Job: one shaft that carries and drives the two flywheels of a ball thrower, at up to 3,860 rpm.

Distances are from the middle between the flywheels, in mm. The wheels sit at ±38 on a common hub with a 12.75 hexagon bore. A set screw in that hub's middle holds the shaft endways. Two ball bearings with the same hexagon bore cover 110.4 to 118.3 on each side. On the left the shaft enters a gearbox's hollow hexagon output, which runs from -119 to -138. The right end is free. The shaft is pushed in from the right when everything else is in place.

The motors give 4.4 N m at most. Allow 500 N across the shaft from the squeezed ball, shared by the two wheels.

Hub, bearings and gearbox all have hexagon bores, so a 12.7 hexagon bar drives them without keys. It is nowhere thicker than that, and so slides in from the right. I saw it from C45 bar to 268, from -136 to 132, and chamfer the ends.

The ball's 500 N puts 250 N on each wheel, 76 from its bearing. That is 19 N m, or 95 MPa reckoned on the hexagon's inscribed circle. The 4.4 N m of torque adds only 11 MPa of shear. C45 carries this easily, also in rotation.

On the left 17 of hexagon sits in the gearbox output and stops 2 short of its end. On the right the hexagon runs to 120, past the bearing, and the last 12 are turned to 12.5 round. There are no clip grooves, since the set screw holds the shaft endways.

CAD program (CadQuery, mm):

```python
"""Flywheel shaft."""

import math
import cadquery as cq

LEAD_IN = 0.5
HEX = 12.7
FLY_SHAFT_FROM = -136
FLY_SHAFT_TO = 132
FLY_SHAFT_END = (12.5, 12)


def corners(across_flats):
    return across_flats / math.cos(math.pi / 6)


end, long = FLY_SHAFT_END
shoulder = FLY_SHAFT_TO - long
outer_radius = (corners(HEX) + 0.1) / 2

profile = [
    (0, FLY_SHAFT_FROM),
    (outer_radius - LEAD_IN, FLY_SHAFT_FROM),
    (outer_radius, FLY_SHAFT_FROM + LEAD_IN),
    (outer_radius, shoulder - LEAD_IN),
    (outer_radius - LEAD_IN, shoulder),
    (end / 2, shoulder),
    (end / 2, FLY_SHAFT_TO - LEAD_IN),
    (end / 2 - LEAD_IN, FLY_SHAFT_TO),
    (0, FLY_SHAFT_TO),
]

turned = cq.Workplane("XZ").polyline(profile).close().revolve(360, (0, 0, 0), (0, 1, 0))

result = (
    cq.Workplane("XY", origin=(0, 0, FLY_SHAFT_FROM))
    .polygon(6, corners(HEX))
    .extrude(FLY_SHAFT_TO - FLY_SHAFT_FROM)
    .intersect(turned)
)
```
